Design the finger grip that turns an M6 clamping screw on the side of a welding table, in gloves and without tools, with about 1.5 Nm. It swings on a 3 mm pin across a slot in the screw's 11.1 mm round head; the slot is 3.3 mm wide, the pin sits 5 mm from the head's outer end, and the slot's floor is 5.5 mm from the pin on the table side, level with the edge of a flange that the grip must pass as it turns. The screw's axis is only 13 mm below the work face, so the grip must flip over the end of the head from one side to the other and never have to stand above that face; it meets spatter and damp, and 80,000 are needed a year.

Turning the screw pushes on the flat of this grip, so its thickness carries the load. At 42 mm reach, 1.5 Nm takes 36 N at the tip, which gives 1.3 Nm where the grip leaves the head. Over 8 x 3.04 mm that is about 106 MPa, comfortable for S235; 2 mm plate would see about 245 MPa and yield. The thickness also leaves 0.26 mm of play in the slot, so the grip swings freely.

The eye is a 10 mm circle round a 3.2 mm hole. That leaves 3.4 mm of metal, more than the sheet's thickness, where a straight 8 mm bar would leave 2.4 mm. Its 5 mm radius clears the slot's floor by 0.5 mm, so the grip can flip right over and be left pointing down. The 8 mm arm passes the flange with 1.5 mm to spare.

A flat shape with one hole is pierced and blanked in a die, then tumbled for the fingers and zinc plated. The tip's corners are rounded to 2 mm.

The model, in CadQuery:

```python
"""Wing. Origin on its pin. It flips over the end of the stud, so that it never has to stand above the work face."""

import cadquery as cq

GAUGE_11 = 3.04
WING_T, WING_W, WING_REACH, WING_EYE_D = GAUGE_11, 8, 42, 10
WING_HOLE = 3.2

eye = cq.Workplane("XY").circle(WING_EYE_D / 2).extrude(WING_T / 2, both=True)

wing = (
    cq.Workplane("XY")
    .box(WING_REACH, WING_W, WING_T, centered=(False, True, True))
    .faces(">X")
    .edges("|Z")
    .fillet(WING_W / 4)
    .union(eye)
    .faces(">Z")
    .workplane(origin=(0, 0, 0))
    .hole(WING_HOLE)
)

result = wing
```
